Staff work a serving robot from a panel between its shoulder blades. Design its housing, which sits on the torso's curved ABS back.

Datum: mast axis and floor.
- The torso's back, on the centre line, is 74 mm behind the axis at height 1030, 80 at 1090, 86 at 1145 and 90 at 1195.
- It has a window 138 mm wide from 1030 to 1074 mm, widening to 190 mm from 1100 to 1212.
- The mast's rear face is 39 mm behind the axis.

It holds:
- a touch screen: body 164 × 94 × 24 mm, flange 190 × 118, screws at 177 × 106, fitted from outside;
- a stop button: hole 22.3 mm, 44 mm deep behind the panel, plus its lead;
- a power button: hole 19.2 mm;
- a speaker 44 mm square, screws at 36 × 36, fitted from inside.

No screws other than the screen's may show. Daily wiping, firm presses on the stop. 200 a year.

The stop button sets the depth. With the panel's face 98 mm behind the axis, 15 mm remain between the button and the mast for its lead.

The housing needs screw bosses, a grille and an edge that fits a double-curved back. Moulded ABS gives all of these in one piece and bonds to an ABS torso. The wall is 3 mm, the sides have 1° of draft, and the edge follows the torso with a 0.1 mm gap for adhesive.

The outline is 206 mm wide round the screen and 154 mm below it, 8 mm outside the window all round, so the window's cut edge is hidden; only the thin line of adhesive shows. The screen's opening is 165 × 95 mm. Below it are the two buttons, 47 mm to each side, with five slots for the speaker between them.

Eight bosses stand 7 mm high on the inside of the wall. The screen's pilot holes go right through. The speaker's stop 1.8 mm below the surface, so nothing shows outside.

The part in CadQuery (millimetres):

```python
"""Control panel."""

import math
import cadquery as cq

DRAFT = 1
SHELL_DRAFT = 3
WAIST_Z = 900
TORSO_SEAM = -20
NECK_R = 56
NECK_TOP = 1341
TORSO = [(WAIST_Z + 0.5, 134, -125, 88, 2.4, 2.95), (920, 133, -124, 85, 2.4, 2.75), (975, 121, -124, 73, 2.6, 2.5), (1030, 130, -136, 74, 2.9, 2.8),
         (1090, 143, -159, 80, 3.2, 3.2), (1145, 149, -171, 86, 3.4, 3.6), (1195, 150, -154, 90, 3.2, 3.8), (1232, 150, -114, 89, 2.8, 3.8),
         (1258, 145, -87, 82, 2.4, 3.4), (1274, 120, -79, 64, 2.1, 2.7), (1283, 74, -77, 44, 2.0, 2.1),
         (1301, NECK_R, TORSO_SEAM - NECK_R, TORSO_SEAM + NECK_R, 2.0, 2.0), (NECK_TOP, NECK_R, TORSO_SEAM - NECK_R, TORSO_SEAM + NECK_R, 2.0, 2.0)]
PANEL_Y = 98
PANEL_WALL = 3
PANEL_R = 19
PANEL_BOSS = 7
PANEL_UPPER, PANEL_LOWER = (206, 1086, 1220), (154, 1022)  # width, bottom, top; width, bottom
SCREEN_Z = 1153
SCREEN_BODY = (164, 94, 24)
SCREEN_SCREWS = (177, 106)
BUTTON_X = 47
BUTTON_Z = 1057
STOP_HOLE = 22.3
POWER_HOLE = 19.2
SPEAKER_SCREWS = 36


def blend(rows, along):
    """The row at a fraction along a table, on curves that pass through its rows and never overshoot them."""
    steps = [math.hypot(b[0] - a[0], max(abs(v - u) for u, v in zip(a[1:4], b[1:4]))) for a, b in zip(rows, rows[1:])]
    rates = [[(v - u) / h for u, v in zip(a, b)] for a, b, h in zip(rows, rows[1:], steps)]
    slopes = [rates[0], *([2 * p * q / (p + q) if p * q > 0 else 0 for p, q in zip(a, b)] for a, b in zip(rates, rates[1:])), rates[-1]]
    s, k = along * sum(steps), 0
    while k < len(steps) - 1 and s > steps[k]:
        s, k = s - steps[k], k + 1
    t, h = s / steps[k], steps[k]
    if not 0 <= t <= 1:
        return [a + rate * s for a, rate in zip(rows[k], rates[k])]
    return [(1 + 2 * t) * (1 - t) ** 2 * a + t * (1 - t) ** 2 * h * p + t * t * (3 - 2 * t) * b + t * t * (t - 1) * h * q
            for a, b, p, q in zip(rows[k], rows[k + 1], slopes[k], slopes[k + 1])]


def fraction_at(rows, z):
    low, high = -0.1, 1.1
    for _ in range(30):
        middle = (low + high) / 2
        low, high = (middle, high) if blend(rows, middle)[0] < z else (low, middle)
    return low


def skin_point(shell, along, turn, inset=0.0, level=False):
    """A point of the back of a shell, inset under its surface; turn runs from 0 at one seam to 180 at the other."""
    rows, seam, _ = shell

    def on_surface(along, turn):
        z, half, _, back, _, n = blend(rows, along)
        depth = back - seam
        c, s = math.cos(math.radians(turn)), math.sin(math.radians(turn))
        r = (abs(c) ** n + max(s, 0) ** n) ** (-1 / n)
        return cq.Vector((half - depth * r * s * math.tan(math.radians(SHELL_DRAFT))) * r * c, seam + depth * r * s, z)

    across = on_surface(along, turn + 0.1) - on_surface(along, turn - 0.1)
    upward = on_surface(along + 0.001, turn) - on_surface(along - 0.001, turn)
    out = across.cross(upward).normalized()
    if level:
        out = cq.Vector(out.x, out.y, 0) * (1 / (1 - out.z ** 2))
    return on_surface(along, turn) - out * inset


def half_body(shell, inset=0.0, past=6):
    """The back half of a shell, inset under its surface. It runs past the seam and both ends, to be trimmed."""
    rows, _, sections = shell
    turns = [-past + (180 + 2 * past) * k / 26 for k in range(27)]
    start, end = fraction_at(rows, rows[0][0] - past), fraction_at(rows, rows[-1][0] + past)

    wires = []
    for k in range(sections + 1):
        along = start + (end - start) * k / sections
        points = [skin_point(shell, along, turn, inset, level=k in (0, sections)) for turn in turns]
        outer = cq.Edge.makeSpline(points, parameters=turns)
        wires.append(cq.Wire.assembleEdges([outer, cq.Edge.makeLine(outer.endPoint(), outer.startPoint())]))
    return cq.Solid.makeLoft(wires)


TORSO_SHELL = (TORSO, TORSO_SEAM, 48)


def corners(size, middle=(0, 0)):
    return [(middle[0] + sx * size[0] / 2, middle[1] + sy * size[1] / 2) for sx in (1, -1) for sy in (1, -1)]


RIGHT = (-1, 0, 0)
FRONT = (0, -1, 0)
BACK = (0, 1, 0)


def panel_outline(inset=0.0):
    (wide, step, top), (narrow, bottom) = PANEL_UPPER, PANEL_LOWER
    half = [(narrow / 2 - inset, bottom + inset), (narrow / 2 - inset, step - 16 + inset / 2), (wide / 2 - inset, step + 10 + inset / 2), (wide / 2 - inset, top - inset)]
    points = [*half, *((-x, z) for x, z in half[::-1])]
    face = cq.Face.makeFromWires(cq.Wire.makePolygon([cq.Vector(x, z, 0) for x, z in points], close=True))
    return face.fillet2D(PANEL_R - inset, face.Vertices()).outerWire()


def panel_body(inset=0.0):
    """Drawn flat with its back on the ground, then stood up."""
    depth = 60
    outline = panel_outline(inset)
    rim = outline.offset2D(depth * math.tan(math.radians(DRAFT)), "intersection")[0].translate(cq.Vector(0, 0, depth))
    return (
        cq.Workplane(obj=cq.Solid.makeLoft([outline, rim], True))
        .faces("<Z").edges().fillet(4.5 - inset)
        .rotate((0, 0, 0), (1, 0, 0), 90)
        .translate((0, PANEL_Y - inset, 0))
    )


def panel_shell():
    """The panel before its rim is fitted to the back."""
    screws = [*corners(SCREEN_SCREWS, (0, SCREEN_Z)), *corners((SPEAKER_SCREWS, SPEAKER_SCREWS), (0, BUTTON_Z))]
    panel = panel_body().cut(panel_body(PANEL_WALL))
    for x, z in screws:
        panel = panel.union(cq.Workplane(obj=cq.Solid.makeCone(3.1, 2.9, PANEL_BOSS, cq.Vector(x, PANEL_Y - PANEL_WALL, z), cq.Vector(*FRONT))))

    from_behind = cq.Plane(origin=(0, PANEL_Y, 0), xDir=RIGHT, normal=BACK)
    panel = panel.cut(
        cq.Workplane(from_behind).center(0, SCREEN_Z)
        .rect(SCREEN_BODY[0] + 1, SCREEN_BODY[1] + 1).extrude(-PANEL_WALL)
        .edges("|Y").fillet(2)
    )
    for x, hole in ((-BUTTON_X, STOP_HOLE), (BUTTON_X, POWER_HOLE)):
        panel = panel.cut(cq.Workplane(from_behind).center(x, BUTTON_Z).circle(hole / 2).extrude(-PANEL_WALL))
    # speaker grille
    panel = panel.cut(cq.Workplane(from_behind).center(0, BUTTON_Z).rarray(1, 5, 1, 5).slot2D(26, 2.4).extrude(-PANEL_WALL))

    for places, skin in ((screws[:4], 0), (screws[4:], 1.8)):
        panel = panel.cut(cq.Workplane("XZ", origin=(0, PANEL_Y - skin, 0)).pushPoints(places).circle(1.15).extrude(12))
    return panel


result = panel_shell().cut(cq.Workplane(obj=half_body(TORSO_SHELL, -0.1)))
```
